Inner half of a toy dog's hollow left front leg. It joins the leg to its shoulder hub and holds a wheel drive.

Datum: shoulder axis and seam plane; x down the leg, y toward the toes, z inward.
- Hub: 14 mm across, end face at z 0.5. At radius 4.6, 75° either side of x, it has a 2.6 mm hole and a slot 0.35 mm longer. A 2.6 x 8 mm screw enters its centre. A lead leaves by a slot on its -x side; its plug is 4.1 x 3 mm.
- Trunk face at z 6.5, round the hub.
- Drive pegs, 4.2 mm: at (11, -1) to z 3.5 and (42.5, 7) to z 8.8. Motor flat at z 4.5, x 16.7 to 35.3.
- Outer half: 4.2 mm posts ending at the seam, at (9.5, ±9.5) and (42, -9.4), for 2 x 6 mm screws from inside.
- Paw from x 48.7.
- Torque 0.4 N m. 200,000 a year.

This half carries the leg's whole torque into the hub, so the hub joint comes first. A cap 2.6 mm thick closes over the hub's end. Two dogs on it enter the hub's hole and slot and wedge at their roots, about 2.65 mm across. They stand 8.9 mm apart, so 0.4 N m puts 45 N on each, or about 8 MPa in shear. The 14.1 mm rim and the 3 mm screw hole have room, so only the dogs locate the leg.

The shell is moulded ABS with 1.6 mm walls, parted at the seam. A window of 3.5 x 4.6 mm in the cap lets the plug through. Sockets with 4.45 mm mouths take the drive's pegs. The wall is relieved to z 4.6 beside the motor, which leaves 1.4 mm there.

Three sunk tubes take the screw heads on the inner side, and their rims reach 0.8 mm over the posts, which lines up the halves.

The part in build123d (millimetres):

```python
"""Left front inner."""

import functools
import math
from bisect import bisect_left
from collections import namedtuple
from itertools import accumulate
from build123d import *

TRACK = 69
DRAFT, HOLE_DRAFT = 1, 0.6
SKIN_DRAFT = 1.5
GAP = 0.1
LEAD_IN = 0.3
Screw = namedtuple("Screw", "d length head high pilot boss floor")
SMALL = Screw(2, 6, 3.8, 1.66, 1.5, 4.2, 1.6)       # thread-forming pan heads
LARGE = Screw(2.6, 8, 4.9, 2.16, 1.9, 5.2, 2)
SPIGOT = 0.8                     # a post stands this deep in the screw tube that faces it
Skin = namedtuple("Skin", "rows full closed steps")
FRONT_LEG = Skin(((-18, -8, 8.5, -5.5, 6, 0), (-8, -17, 20, -6, 15, 0), (6, -16, 17.5, -6, 14, 0),
                  (22, -14, 12, -6, 12.5, 0), (36, -12, 12, -6, 11, 0), (49, -10, 12, -6, 9, 0)),
                 (2.3, 3.2), (True, False), 21)
FRONT_CUFF = Skin(((24, -8, 8, -3.5, 8, 0), (28, -12, 12, -10.5, 12.5, 0), (37, -14, 17, -12, 14.5, 0),
                   (46, -14.5, 19, -12, 15, 0), (49, -13, 17, -11.5, 13.5, 0)), (2.6, 2.6), (False, False), 13)
LEG_WALL, LEG_SEAM = 1.6, 33
PAW_Z = TRACK / 2 - LEG_SEAM
FRONT_ANKLE = 48.5
FRONT_SCREWS = ((9.5, 9.5), (9.5, -9.5), (42, -9.4))
HUB_D = 14
HUB_TO = 32.5
HUB_HOLE, HUB_HOLES_R, HUB_CAP = 2.6, 4.6, 2.6
HUB_DOGS = (75, -75)
PLUG_WINDOW = (3, 6.5, 4.6)
Gear = namedtuple("Gear", "module teeth shift z0 z1")                 # z0 to z1 along its pin
WORM_PITCH_D = 6
WORM_REACH = 7.2
FIRST = (Gear(0.5, 20, 0, 6, 9), Gear(0.5, 10, 0.3, 1.2, 6))          # wheel and pinion
Motor = namedtuple("Motor", "d flats length nose tail tail_long")
SMALL_MOTOR = Motor(15.5, 12, 18.6, 6, 5, 1.2)
WHEEL_FIRST_AT = (42.5, 7)
DRIVE_PEG_X = 11
DRIVE_PEG = 4.2
DRIVE_PEG_END = 10.3


def tan(degrees):
    return math.tan(math.radians(degrees))


def box(x, y, z):
    """A block between pairs of coordinates."""
    low, high = zip(*map(sorted, (x, y, z)))
    return Solid.make_box(*(b - a for a, b in zip(low, high)), Plane(low))


def both(half, middle=0):
    return middle - half, middle + half


def drafted(x, y, z, axis, draft=DRAFT, corner=0):
    """A block that has its sizes at the first coordinate on that axis, and grows by the draft toward the second."""
    spans, k = (x, y, z), "XYZ".index(axis)
    across, up = spans[(k + 1) % 3], spans[(k + 2) % 3]
    ends = []
    for at, grow in zip(spans[k], (0, abs(spans[k][1] - spans[k][0]) * tan(draft))):
        origin = [at if i == k else sum(span) / 2 for i, span in enumerate(spans)]
        plane = Plane(origin, [i == (k + 1) % 3 for i in range(3)], [i == k for i in range(3)])
        wire = Wire.make_rect(abs(across[1] - across[0]) + 2 * grow, abs(up[1] - up[0]) + 2 * grow)
        ends.append(plane * (wire.fillet_2d(corner + grow, wire.vertices()) if corner else wire))
    return Solid.make_loft(ends, ruled=True)


def turned(profile, at=Plane.XY):
    """The polygon of (radius, height) revolved about the plane's normal."""
    face = Face(Wire.make_polygon([(r, 0, z) for r, z in profile]))
    return at * Solid.revolve(face, 360, Axis.Z).rotate(Axis.Z, -100)


def pin(at, d, z0, z1, draft=DRAFT, lead=0):
    """Round, d across at z0 and growing by the draft toward z1; lead breaks the edge at z0."""
    step, end = math.copysign(lead, z1 - z0), d / 2 + abs(z1 - z0) * tan(draft)
    start = [(d / 2 - lead, z0), (d / 2, z0 + step)] if lead else [(d / 2, z0)]
    return turned([(0, z0), *start, (end, z1), (0, z1)], at)


def bore(at, d, z0, z1, lead=LEAD_IN, draft=0):
    """A hole, d across at its end z1, with a lead-in at its mouth z0."""
    step, r = math.copysign(1, z1 - z0), d / 2 + (abs(z1 - z0) - lead) * tan(draft)
    mouth = [(r + lead, z0 - step * GAP), (r + lead, z0), (r, z0 + step * lead)]
    return turned([(0, z0 - step * GAP), *mouth, (d / 2, z1), (0, z1)], at)


def pilot(at, screw, depth=None):
    """The hole that a screw cuts its thread in. The plane lies on its mouth and looks toward the screw's head."""
    return bore(at, screw.pilot, 0, -(depth or screw.length - screw.floor + 0.8), 0.2, HOLE_DRAFT)


def top_rounded(solid, radius):
    """The solid with the edges of its top face rounded."""
    return solid.fillet(radius, solid.faces().sort_by(Axis.Z)[-1].edges())


def spot(x, y, z=0, way=(0, 0, 1)):
    return Plane((x, y, z), z_dir=way)


def post(at, screw, length, depth=None):
    return pin(at, screw.boss, 0, -length, lead=0.2) - pilot(at, screw, depth)


def tube(at, screw, length, spigot=SPIGOT):
    """The sunk seat of a screw's head, which takes the end of the post."""
    return pin(at, screw.head + 2.4, -spigot, length)


def tube_hole(at, screw, length, spigot=SPIGOT, play=0.2):
    tools = [pin(at, screw.head + 0.4, screw.floor, length), pin(at, screw.d + play, -GAP, screw.floor + GAP, 0)]
    return tools + [pin(at, screw.boss + GAP, 0, -spigot - GAP, 3)] * bool(spigot)


def blend(rows, t):
    """The row at t, 0 to 1, on the cubic B-spline of these control rows."""
    spans = len(rows) - 3
    knots = [min(max(k - 3, 0), spans) for k in range(len(rows) + 4)]
    i = min(int(t * spans), spans - 1)
    near = list(rows[i:i + 4])
    for level in (1, 2, 3):
        for j in range(3, level - 1, -1):
            share = (t * spans - knots[i + j]) / (knots[i + j + 4 - level] - knots[i + j])
            near[j] = [a + (b - a) * share for a, b in zip(near[j - 1], near[j])]
    return near[3]


def inset_rows(skin, wall):
    """The skin's control rows, moved in by the wall, with a small flat at each closed end."""
    def tip(row):
        return (row[0], *both(1, (row[1] + row[2]) / 2), *both(0.6, row[5]), row[5])

    rows = [tip(skin.rows[0])] * skin.closed[0] + list(skin.rows) + [tip(skin.rows[-1])] * skin.closed[1]
    moved, last = [], len(skin.rows) - 1
    for k, row in enumerate(skin.rows):
        at = k + skin.closed[0]
        a, b = rows[max(at - 1, 0)], rows[min(at + 1, len(rows) - 1)]
        slopes = [math.atan2((b[i] - a[i]) * (-1) ** i, b[0] - a[0]) for i in range(1, 5)]
        shift = {0: skin.closed[0], last: -skin.closed[1]}.get(k, sum(map(math.sin, slopes)) / 4)
        sizes = [row[i] - (-1) ** i * wall * (1 - shift * math.sin(s)) / math.cos(s) for i, s in enumerate(slopes, 1)]
        moved.append((row[0] + wall * shift, *sizes, row[5]))
    return [tip(moved[0])] * skin.closed[0] + moved + [tip(moved[-1])] * skin.closed[1]


def even_rows(control, count):
    """Rows at even steps along the skin, so that the loft through them doesn't bulge."""
    fine = [blend(control, k / 400) for k in range(401)]
    run = [0, *accumulate(math.hypot(b[0] - a[0], max(abs(q - p) for p, q in zip(a[1:5], b[1:5]))) for a, b in zip(fine, fine[1:]))]
    return [fine[min(bisect_left(run, run[-1] * k / (count - 1)), 400)] for k in range(count)]


def section(row, full, side, past):
    """Two superellipse arcs across x; with a side, one of them, leaning in by the draft, and closed by straight lines that far past the seam."""
    x, y0, y1, z0, z1, mid = row
    y, half, edges = (y0 + y1) / 2, (y1 - y0) / 2, []
    for way, high, power in ((1, z1 - mid, full[0]), (-1, z0 - mid, full[1])):
        if side == -way:
            continue
        lean = min(abs(side * high) * tan(SKIN_DRAFT), half / 4)
        points = []
        for k in range(15):
            c, s = math.cos(k * math.pi / 14), abs(math.sin(k * math.pi / 14))
            r = (abs(c) ** power + s ** power) ** (-1 / power)
            points.append(Vector(x, y + (half - lean * r * s) * r * c, mid + high * r * s))
        ends = [Vector(0, -lean, s * high) * (math.pi / 14) for s in (1, -1)]
        edges.append(Edge.make_spline(points, ends, parameters=list(range(15)), scale=False))
    if not side:
        return Wire(edges)
    corners = [(x, y0, mid), *[(x, y, mid - side * past) for y in (y0, y1)], (x, y1, mid)]
    return Wire(edges + [Edge.make_line(a, b) for a, b in zip(corners, corners[1:])])


@functools.cache
def body(skin, wall=0, side=0):
    """The solid inside the skin, or that far inside it. Side 1 or -1 gives the half above or below the seam.
    With a wall it runs past the seam and past open ends, so that a shell is the one less the other."""
    rows = even_rows(inset_rows(skin, wall), skin.steps)
    if wall and side:    # the half ends where the wall leaves it no height
        rows = [row for row in rows if side * row[4 if side > 0 else 3] > 0]
    for closed, end, near in zip(skin.closed, (0, -1), (1, -2)):
        if wall and not closed:
            beyond = [a + (a - b) * 0.8 for a, b in zip(rows[end], rows[near])]
            beyond[1:] = rows[end][1:]
            rows = rows + [beyond] if end else [beyond] + rows
    if wall or not side:
        return Solid.make_loft([section(row, skin.full, side, 2) for row in rows])
    half = Solid.make_loft([section((*row[:5], -0.2 * side), skin.full, side, 1) for row in rows])
    return (half - box(both(200), both(200), (0, -5 * side))).solid()


def fused(solids):
    return solids[0].fuse(*solids[1:]) if len(solids) > 1 else solids[0]


def clipped(solids, room):
    """Bosses and ribs, cut off inside the wall that they stand on."""
    return [part for solid in solids for part in (solid & room).solids()]


def leg_seats(screws):
    return [spot(x, y, 0, (0, 0, -1)) for x, y in screws]


def leg_room(skins, side, wall=LEG_WALL / 2):
    return fused([body(skin, wall, side) for skin in skins])


def past_ankle(x, side, draft=DRAFT):
    """All beyond the ankle, whose face leans by the draft."""
    return drafted((x, x + 30), both(60), (0, side * 30), "Z", draft).fuse(box((x, x + 30), both(60), (0, -side * 30)))


def leg_shell(skins, ankle, screws, side, fittings=(), cuts=(), floor=None):
    hub_end = HUB_TO - LEG_SEAM
    leg, cuff = (body(skin, LEG_WALL, side) for skin in skins)
    if floor:    # it closes the ankle, and meets the cuff in a round corner
        leg, cuff = ((room - floor).solid() for room in (leg, cuff))
        cuff = cuff.fillet(LEG_WALL / 2, [cuff.faces().sort_by(Axis.X)[-1].edges().sort_by(SortBy.LENGTH)[-1]])
    with BuildPart() as shell:
        add(fused([body(skin, 0, side) for skin in skins]))
        for room in (leg, cuff):
            add(room, mode=Mode.SUBTRACT)
        inside = leg_room(skins, side)
        if side > 0:
            add(clipped([*fittings, *(post(at, SMALL, 16, 7) for at in leg_seats(screws))], inside))
        else:
            inside += box((-12, ankle - 1), (-16, 16), (1, 4))
            add(clipped([pin(Plane.XY, HUB_D + 2 * LEG_WALL, hub_end + HUB_CAP, -8)], inside))
            fillet(shell.edges(Select.NEW), LEG_WALL / 2)
            add(clipped([*fittings, *(tube(at, SMALL, 14) for at in leg_seats(screws))], inside))
            add([tool for at in leg_seats(screws) for tool in tube_hole(at, SMALL, 15)], mode=Mode.SUBTRACT)
            # the hub's socket: two dogs wedge in its hole and its slot and locate it; its rim and the screw have room
            add(top_rounded(pin(Plane.XY, HUB_D + GAP, hub_end, -8), LEG_WALL / 2), mode=Mode.SUBTRACT)
            add([pin(spot(*polar(HUB_HOLES_R, a)), HUB_HOLE - 0.04, hub_end - 4, hub_end + GAP, HOLE_DRAFT, LEAD_IN) for a in HUB_DOGS])
            add(pin(Plane.XY, LARGE.d + 0.4, -2, 3, 0), mode=Mode.SUBTRACT)
        add([past_ankle(ankle, side), *cuts], mode=Mode.SUBTRACT)
    return shell.part


def drive_pegs():
    return ((DRIVE_PEG_X, WHEEL_FIRST_AT[1] - WORM_DISTANCE), WHEEL_FIRST_AT)


def front_shell(side):
    sockets = []
    for (x, y), start in zip(drive_pegs(), (1.7, DRIVE_PEG_END - 1.3)):
        at = spot(x, y, PAW_Z, (0, 0, side))
        sockets.append(pin(at, DRIVE_PEG + 2.1, start, 16) - pin(at, DRIVE_PEG + 0.25, start - GAP, 17, -HOLE_DRAFT))
    face, y = DRIVE_MOTOR
    motor_bed = drafted((face - SMALL_MOTOR.length - 0.3, face), both(5.5, y), (PAW_Z - SMALL_MOTOR.flats / 2 - GAP, -3), "Z", 30)
    near, far, wide = PLUG_WINDOW
    window = box((-near, -far), both(wide / 2), (-2, 3))
    return leg_shell((FRONT_LEG, FRONT_CUFF), FRONT_ANKLE, FRONT_SCREWS, side, sockets, [motor_bed, window] * (side < 0))


@functools.cache
def make_right_front_inner():
    return front_shell(-1)


def pitch_radius(gear):
    return gear.module * gear.teeth / 2


def polar(radius, degrees, centre=(0, 0)):
    return centre[0] + radius * math.cos(math.radians(degrees)), centre[1] + radius * math.sin(math.radians(degrees))


WORM_DISTANCE = pitch_radius(FIRST[0]) + WORM_PITCH_D / 2
DRIVE_MOTOR = (WHEEL_FIRST_AT[0] - WORM_REACH, WHEEL_FIRST_AT[1] - WORM_DISTANCE)
shell = make_right_front_inner()

with BuildPart() as other:
    add(shell.mirror(Plane.XY))

result = other.part
```
